Two hundred times a year we hang a battery cage on the edge of a drone's frame, and this piece makes the joint. The frame plate lies above it, flat. From the middle of the cage's rear face, y inward, M4 screws go up through the plate into posts at (±50, 14), and an M5 screw comes from above at (0, 40). The upright cage wall takes M4 screws at ±46 mm, 14.5 mm below the plate, and at ±23 mm, 37.5 mm below it. A latch plunger with an M10 × 1 body sits in the middle, 28.5 mm down. The cage rests on a support of its own, so this joint steadies a 4.1 kg pack whose centre lies 50 mm outside the wall.

The job is a right angle between a level plate and an upright wall, and standard angle already has that shape. I saw 120 mm from 50 × 50 × 5 mm 6061 angle and drill it in a jig, with no bending or welding.

The 120 mm length reaches past the outer screws at ±50 mm. The 5 mm wall gives the M4 and M5 threads about one diameter of grip and five turns to the plunger's fine thread, so the cage needs no loose nuts to hold while fitting. With the latch and the cage screws in the same leg, the plunger stays in line with the pack. Two 24 mm holes in the top leg and two of 18 mm in the upright one take out metal between the fixings.

The model, in build123d:

```python
"""Cage bracket. x and y count from the middle of the cage's rear face, z up from the ground: the frame plate's underside lies at z = 634.5."""

from build123d import *

ARM_Z = 674
CLEAR = {3: 3.4, 4: 4.5, 5: 5.5, 6: 6.6}
ROOT_BOTTOM = -37
PLATE_THICK = 2.5
FLOOR_Z = ARM_Z + ROOT_BOTTOM
POST_SPAN = 50
POST_OUT = 124
CAGE_OUT = 138
HEX_PITCH = 46
HEX_TOP = 620
BRACKET_LENGTH = 120
BRACKET_LEG = 50
BRACKET_WALL = 5
BRACKET_SCREW_IN = 40
LATCH_Z = 606
MIN = (Align.CENTER, Align.CENTER, Align.MIN)
SIDES = (-1, 1)
UNDER_Z = FLOOR_Z - PLATE_THICK
BRACKET_SCREWS = [(s * HEX_PITCH / (row + 1), HEX_TOP - row * HEX_PITCH / 2) for row in (0, 1) for s in SIDES]  # behind holes of the cage's front


def bore(at, along, d, depth, lead_in=0.0):
    """A hole from a point along a direction, with a chamfer at its mouth."""
    with Locations(Plane(at, z_dir=along)):
        Cylinder(d / 2, depth, align=MIN, mode=Mode.SUBTRACT)
        if lead_in:
            Cone(d / 2 + lead_in, d / 2, lead_in, align=MIN, mode=Mode.SUBTRACT)


def block(x, y, z, mode=Mode.ADD):
    """A box between the limits (from, to) on each axis."""
    with Locations((sum(x) / 2, sum(y) / 2, sum(z) / 2)):
        Box(abs(x[1] - x[0]), abs(y[1] - y[0]), abs(z[1] - z[0]), mode=mode)


def both(size):
    return -size / 2, size / 2


BRACKET_WINDOWS = [(at, along, d) for s in SIDES for at, along, d in (((s * POST_SPAN / 2, BRACKET_LEG / 2 + 2, UNDER_Z), (0, 0, -1), 24), ((s * HEX_PITCH, 0, UNDER_Z - BRACKET_LEG + 14), (0, 1, 0), 18))]

with BuildPart() as bracket:
    block(both(BRACKET_LENGTH), (0, BRACKET_LEG), (UNDER_Z - BRACKET_WALL, UNDER_Z))
    block(both(BRACKET_LENGTH), (0, BRACKET_WALL), (UNDER_Z - BRACKET_LEG, UNDER_Z))
    for x, z in BRACKET_SCREWS:
        bore((x, 0, z), (0, 1, 0), 4, BRACKET_WALL)
    bore((0, 0, LATCH_Z), (0, 1, 0), 10, BRACKET_WALL)  # M10 x 1 for the index plunger
    for x, y, d in [(s * POST_SPAN, CAGE_OUT - POST_OUT, CLEAR[4]) for s in SIDES] + [(0, BRACKET_SCREW_IN, 5)]:
        bore((x, y, UNDER_Z), (0, 0, -1), d, BRACKET_WALL)
    for window in BRACKET_WINDOWS:
        bore(*window, BRACKET_WALL)

result = bracket.part
```
